The cam of a strain wave gear bends a thin ball bearing into an oval. The bearing's inner ring has a round bore of 25 mm and is 4.2 mm wide. It must be lifted 0.5 mm at two opposite points and drawn in as much between them, without being stretched, and must not creep or slide off toward the gear's output.

Zero is the cam's motor side, which rubs on a washer of Ø20. Through the middle passes a hub of Ø14, on which the cam must float 0.3 mm each way. On the output side lies a coupling insert. Its two lugs, 4.99 mm wide and 1.5 mm high, stand 9.2 to 11.5 mm from the axis and drive the cam with up to 0.95 Nm. The insert may lie up to 6 mm from zero. The cam runs in grease at 2,000 rpm; 3,000 a year.

A ring that is bent but not stretched needs an oval as long as its own round bore. Four tangent arcs give that, with radii of 11.31 and 13.72 mm. They are as long as a circle of 25.03 mm, so the bearing sits with 0.03 mm of press and doesn't creep. The oval measures 26.03 by 24.03 mm.

C45 suits the low torque. A turned blank has its oval milled in one set-up, then is turned over, faced and slotted.

The cam is 4.8 mm thick: 4.2 mm for the ring, then a shoulder 0.6 mm thick that stops it on the output side. The motor side is chamfered to lead the ring on. The bore is 14.6 mm for the float. A slot 5 mm wide runs right across along the long axis. It is 1.7 mm deep, so the lugs bear on its flanks and never on its floor.

CAD program (build123d, mm):

```python
"""Cam."""

from math import cos, radians, sin, sqrt
from build123d import *

EDGE = 0.3
WAVE = 0.5
CUP_BORE = 34
FLEX_BORE = 25
FLEX_INNER_W = 4.2
OVAL_OFFSET = 2 * WAVE / (2 - sqrt(2))  # of the centres of the oval's four arcs
CAM_PRESS, CAM_LIP_T, CAM_LIP_W = 0.03, 0.6, 0.6  # the bearing's interference and shoulder
CAM_T = FLEX_INNER_W + CAM_LIP_T
FLOAT_BORE = 14.6  # cam and insert float on the hub
SLOT_W = 5
SLOT_DEPTH = 1.7
DOWN = (Align.CENTER, Align.CENTER, Align.MAX)


def polar(r, angle):
    return r * cos(radians(angle)), r * sin(radians(angle))


def oval_arcs(d):
    """Four tangent arcs as long as a circle of diameter d, the long axis along x: centre, radius, middle angle."""
    small, large = d / 2 + WAVE - OVAL_OFFSET, d / 2 - WAVE + OVAL_OFFSET
    return [(polar(OVAL_OFFSET, a), small, a) if a % 180 == 0 else (polar(-OVAL_OFFSET, a), large, a) for a in (0, 90, 180, 270)]


def oval(d):
    with BuildSketch(mode=Mode.PRIVATE) as sketch:
        with BuildLine():
            for centre, r, a in oval_arcs(d):
                CenterArc(centre, r, a - 45, 90)
        make_face()
    return sketch.sketch


with BuildPart() as cam:
    with BuildSketch():
        add(oval(FLEX_BORE + CAM_PRESS))
    extrude(amount=CAM_T)
    with BuildSketch(Plane.XY.offset(CAM_T)):
        add(oval(FLEX_BORE + 2 * CAM_LIP_W))
    extrude(amount=-CAM_LIP_T)
    Hole(FLOAT_BORE / 2)
    chamfer(cam.faces().sort_by(Axis.Z)[0].edges(), EDGE)
    with Locations((0, 0, CAM_T)):  # the insert's lugs slide here
        Box(CUP_BORE, SLOT_W, SLOT_DEPTH, align=DOWN, mode=Mode.SUBTRACT)

result = cam.part
```
